Fold-out legs steady a glass lifter when it holds a pane at its side. This part is the leg's hinge end: it turns under a fixed shelf and is set by hand, stowed or swung out 90°.

Datum: pivot axis; u along the leg, v toward the machine's side when stowed (mm).

1. Pivot: shoulder screw of 16 diameter.
2. The machine's flat side is 34.3 from the pivot and must stop the leg in both positions, just after an index pin has found its hole.
3. Index plunger: M20 × 1.5, thread 12 long, at (0, −48).
4. The shelf above reaches 66 outward from the pivot.
5. The leg, a 35 square tube, starts under the part at u = 48 and drops at 50°.
6. At the wheel, 284 out: 1.7 kN along the pivot axis, and 0.9 kN toward stowing.
7. Stowed, nothing may pass v = −72.
8. Yearly need: 300.

A flat plate does the whole job: hinge, stop, plunger seat and weld face for the tube. It is laser-cut from S355, 12 mm thick to give the plunger its full thread.

Two straight heels lie 34 mm from the pivot, one for each end of the swing. The 0.3 mm left over lets the index pin drop in before the stop is met. The corner between them has a radius of 42, so that half way round it is only 30.7 from the pivot and clears the machine's side by 3.6.

The pivot hole is 16.25, loose on purpose: the plate bears on the shelf's edge, and the load along the pivot axis only pulls on the screw. That pull is 1.7 × (284 − 66) / 66 = 5.6 kN. Where the tube begins, 25 mm from the pivot, it bends a section about 98 mm wide at roughly 60 MPa. The 0.9 kN toward stowing is held by the index pin, with 0.9 × 284 / 48 = 5.3 kN, and the screw's shoulder takes 5.4 kN sideways in return. That is 47 MPa of shear in the 12 mm pin and 28 MPa of bearing in the pivot hole, both light. The outer edge stays at v = −68.

CAD program (FreeCAD, mm):

```python
"""Leg root. Its two straight heels meet the frame's side, stowed and swung out; the round between them runs clear."""

import FreeCAD as App
import Part
from FreeCAD import Vector

LEG_HEEL = 34
LEG_PLATE_T = 12
LEG_INDEX_R = 48
LEG_PIVOT_D = 16
LIGHT_LOCK = {"thread": 20}


def holes(points, diameter):
    return [Part.makeCylinder(diameter / 2, LEG_PLATE_T + 2, Vector(x, y, -1)) for x, y in points]


def contour(*corners):
    """A plate with a polygon of corners (x, y) or (x, y, radius)."""
    points = [Vector(corner[0], corner[1], 0) for corner in corners]
    plate = Part.Face(Part.makePolygon(points + points[:1])).extrude(Vector(0, 0, LEG_PLATE_T))
    for x, y, radius in (corner for corner in corners if len(corner) == 3):
        middle = Vector(x, y, LEG_PLATE_T / 2)
        plate = plate.makeFillet(radius, [e for e in plate.Edges if e.CenterOfMass.distanceToPoint(middle) < 1e-4])
    return plate


root = contour((-LEG_HEEL, LEG_HEEL, LEG_HEEL + 8), (-LEG_HEEL, -LEG_INDEX_R - 20, 12), (20, -LEG_INDEX_R - 20, 15), (82, -25, 10), (82, LEG_HEEL, 8))
root = root.cut(holes([(0, 0)], LEG_PIVOT_D + 0.25))  # loose, so that the wheel's load along the pivot axis only pulls on the screw; its load toward stowing still bears on the shoulder
root = root.cut(holes([(0, -LEG_INDEX_R)], LIGHT_LOCK["thread"]))

result = root
Part.show(result)
```
